Design the pad that joins a rear castor to its swinging arm on a mobile robot; 600 a year. Zero is the castor's swivel axis, at the level of its mounting plate's top.

The castor's plate is 72 mm square, with four M8 screws on a 52 mm square that reach 8 mm above it. The arm is an upright steel plate, 12 mm thick, whose inner face is 76 mm inboard. Its top edge is at zero height, and a tenon 36 mm wide rises from it for welding. A rubber buffer with an M6 stud stands on top, 45 mm inboard and 6 mm forward, and meets a stop above.

The castor pushes up with 1.2 kN in running, and with 2 kN when the buffer is on its stop and pushes back equally. Its contact point can lie 20 mm off the axis in any direction. A cover is 78 mm outboard.

The castor hangs beside its arm, so the pad works as a short cantilever. In running, 1.2 kN acts up to 84 mm from the arm's outer face: 101 N m, or 131 MPa in a section 72 x 8 mm. On the stop the worst place is the buffer's hole, with 2 kN at 65 mm: about 185 MPa. S355 leaves a factor of 1.9.

It is a laser-cut plate, 8 mm thick, which also gives the M8 screws their full 8 mm of thread. A notch 36.4 mm wide and 12 mm deep fits round the arm's tenon. It places the pad for welding without a jig, and the tenon can be welded from above.

The pad is as wide as the castor's plate and ends 2 mm outboard of it. It is coated together with the arm.

CAD program (CadQuery, mm):

```python
"""Castor pad."""

import cadquery as cq

HALF_W, HALF_L, CORNER_R = 365, 400, 80
CORNER_X, CORNER_Y = HALF_W - CORNER_R, HALF_L - CORNER_R
WING_T = 8
CASTOR_PLATE = 72
CASTOR_HOLES = 52
BOGIE_BUFFER_AT = (240, 314)
CASTOR_ARM_X = 209
TENON = 36
ARM_T = 12

inner, half = CASTOR_ARM_X - CORNER_X, CASTOR_PLATE / 2

pad = (
    cq.Workplane("XY", origin=(inner, 0, 0))
    .box(half + 2 - inner, CASTOR_PLATE, WING_T, centered=(False, True, False))
    .edges("|Z and >X")
    .fillet(8)
    .faces(">Z")
    .workplane(origin=(0, 0, 0))
    .moveTo(inner, 0)
    .rect(2 * ARM_T, TENON + 0.4)
    .cutThruAll()
    .rarray(CASTOR_HOLES, CASTOR_HOLES, 2, 2)
    .hole(8)
    .pushPoints([(BOGIE_BUFFER_AT[0] - CORNER_X, BOGIE_BUFFER_AT[1] - CORNER_Y)])
    .hole(6)
)

result = pad
```
